Each of a solar panel's three junction boxes must be fixed and sealed to the polyester rear sheet of the glass laminate, to IP68 and for 25 years at -40 to +85 °C, while a lead may tug the box with 100 N. The polycarbonate box is 110 x 30 mm with 4 mm corners, has a 2 mm rounding round its underside, and stands 1 mm off the sheet on four 2 mm feet at 45 mm lengthwise and 9 mm crosswise from its centre. Ribbon tails rise through a central 26 x 14 mm window in its floor, which must stay open until potting is poured in; some boxes have a second window, 41 to 50 mm from the centre and 10 mm wide, that has to be closed from below, and 1.5 million joints are made a year.

The joint must hold, seal and give a little, so I use silicone adhesive, dispensed on the sheet and spread by the box until its feet land. The feet set the 1 mm thickness and leave four 2 mm holes in the bed.

Polycarbonate grows about 56e-6 per K more than glass. Cooling by 65 K moves the box's ends by 55 x 56e-6 x 65 = 0.2 mm, which shears a 1 mm bed by a fifth; rubber follows that.

The bed fills the box's full 110 x 30 mm outline, so silicone also lies under the rounded edge. About 2000 mm² bonds to the flat underside, and a 100 N tug along the sheet gives 100 / 2000 = 0.05 MPa.

The opening in the middle is 34 x 18 mm. It keeps the silicone 4 mm back from the window's ends and 2 mm from its sides, clear of the tails. Beyond it only the feet pierce the bed, so it closes the second window and stops potting from running out.

The model, in OpenSCAD:

```openscad
// Box bed.

$fn = 96;

BOX_L = 110;
BOX_W = 30;
BOX_R = 4;
WINDOW_R = 2;
BED_T = 1;
BED_OPENING = [34, 18];
FOOT_D = 2;
FOOT_PITCH = [90, 18];  // four feet keep the bed's thickness

module rectangle_rounded(size, r) {
    offset(r = r)
        square([size[0] - 2 * r, size[1] - 2 * r], center = true);
}

module feet() {
    for (x = [-1, 1], y = [-1, 1])
        translate([x * FOOT_PITCH[0] / 2, y * FOOT_PITCH[1] / 2])
            children();
}

linear_extrude(height = BED_T)
    difference() {
        rectangle_rounded([BOX_L, BOX_W], BOX_R);
        rectangle_rounded(BED_OPENING, WINDOW_R);
        feet() circle(d = FOOT_D);
    }
```
